People haul a pool cleaner out of the water by its hose. This small part keeps the hose spigot from pulling out of its swivel.

- Spigot, in polypropylene: a groove 31 mm across and 3.25 wide; the journal beside it is 33.5 across.
- Above it, the swivel's fixed end face reaches from 34 to 41 mm across. The part bears on this face under load and may slide on it as the hose turns.
- The assembled swivel passes an opening 42 mm across.
- Pull: 100 N, briefly.
- Fitted and taken off by hand, many times over.
- Wet, with sand and chlorine, no grease.
- Yearly need: 50,000.

The journal is wider than the groove, so the part has to go on from the side, and I make it a horseshoe. The mouth is 29 mm wide against a groove of 31, so each jaw springs out by 1 mm and closes behind the widest point. Acetal gives that spring again and again, and it slides on the swivel's face as a thrust washer. A steel clip would cut into the polypropylene groove.

The outside is 41.4 mm across, just inside the 42 mm opening, to gain as much bearing face as possible. It is 3 mm thick, with 0.25 of play in the groove. The bore of 31.2 leaves it free to turn.

The jaws embrace about 223° of the groove. On the 1.1 mm deep shoulder that makes some 72 mm², so 100 N gives 1.4 MPa, which polypropylene takes easily. The jaws flare outwards and guide it on to the spigot.

It is a flat moulding, gated at the back, away from the jaws.

CAD program (OpenSCAD, mm):

```openscad
// Retaining ring. An acetal horseshoe that snaps into the spigot's groove, and is the thrust washer for the hose's pull

$fn = 96;
eps = 0.01;

RETAINER_D = 41.4;
RETAINER_T = 3;
RETAINER_MOUTH = 29;
GROOVE_D = 31;

// The corners of a symmetric outline from those of its right half.
function both_sides(half) = concat(
    half,
    [for (i = [len(half) - 1 : -1 : 0]) if (half[i][0] != 0) [-half[i][0], half[i][1]]]
);

bore = GROOVE_D / 2 + 0.1;
mouth = RETAINER_MOUTH / 2;

module ring() {
    translate([0, 0, -RETAINER_T])
        linear_extrude(height = RETAINER_T)
            difference() {
                circle(r = RETAINER_D / 2);
                circle(r = bore);
                polygon(both_sides([
                    [mouth, 0],
                    [mouth, 7],
                    [mouth + 8, RETAINER_D / 2],
                    [mouth + 8, RETAINER_D / 2 + eps]
                ]));
            }
}

ring();
```
